We need 5,000 a year of a cross-shaft that carries the pull of two threaded rods into a clamp's handle and turns there as the handle swings through 131°. The handle's bore is 19 H7 and 24 mm long, centred on the shaft's middle, and the shaft goes in endwise. The M12 rods cross the shaft's axis at right angles, 26.5 mm either side of the middle. Each is held by a nut in front and one behind, 18 mm across flats, tightened against the shaft. Each rod pulls with up to 17.15 kN. The joint is greased, the surroundings are oil mist, and the whole must stay within 90 mm of width.

Bending governs. If the bore loads evenly, the middle sees 17.15 kN × (26.5 − 6) mm = 352 Nm, or about 530 MPa in an 18.94 mm journal. That calls for hardened 42CrMo4, turned from bar and kept near 37 HRC so that it can be zinc plated safely.

The journal is ground, left bare and greased, with 0.06 to 0.10 mm of play. It is 28 mm long, so it covers the bore with 2 mm over at each side. The ends are 18.8 mm, so they pass through the bore even when plated.

From the journal outward, flats 13 mm apart give the nuts a square seat. They are 13.6 mm wide, just more than the 12.5 mm cross holes. At their roots the bending is still about 480 MPa, so a 1.5 mm radius replaces a sharp corner that could crack in the quench. The nuts' corners stay clear of that radius. Overall length is 78 mm.

CAD program (FreeCAD, mm):

```python
"""Trunnion."""

import FreeCAD as App
import Part
from FreeCAD import Vector

TRUNNION_BORE, TRUNNION_L, JOURNAL_L, FLATS, CHAMFER = 19, 78, 28, 13, 1
JOURNAL_D = TRUNNION_BORE - 0.06  # ground h7 in H7, unplated and greased: 0.06 to 0.1 of play
TRUNNION_D = TRUNNION_BORE - 0.2  # the plated ends pass through the bore
SHOULDER_R = 1.5  # a sharp root at the flats would crack in the quench
CROSS_D = 12.5  # clearance for M12 within the width of the flats
LEG_PITCH = 53

X, Y = Vector(1, 0, 0), Vector(0, 1, 0)

part = Part.makeCylinder(TRUNNION_D / 2, TRUNNION_L, Vector(0, -TRUNNION_L / 2, 0), Y)
part = part.makeChamfer(CHAMFER, [e for e in part.Edges if isinstance(e.Curve, Part.Circle)])
journal = Part.makeCylinder(JOURNAL_D / 2, JOURNAL_L, Vector(0, -JOURNAL_L / 2, 0), Y)
part = part.fuse(journal).removeSplitter()

# Flats for the nuts, from the journal to each end
root = Vector(FLATS / 2, JOURNAL_L / 2, 0)
flat = Part.makeBox(TRUNNION_D, TRUNNION_L, 2 * TRUNNION_D, root - Vector(0, 0, TRUNNION_D))
flat = flat.makeFillet(
    SHOULDER_R, [e for e in flat.Edges if e.CenterOfMass.distanceToPoint(root) < 0.01]
)
flats = [flat, flat.mirror(Vector(0, 0, 0), X)]
flats += [f.mirror(Vector(0, 0, 0), Y) for f in flats]
part = part.cut(flats)

holes = [
    Part.makeCylinder(CROSS_D / 2, 2 * TRUNNION_D, Vector(-TRUNNION_D, y, 0), X)
    for y in (-LEG_PITCH / 2, LEG_PITCH / 2)
]
part = part.cut(holes)

result = part.removeSplitter()
Part.show(result)
```
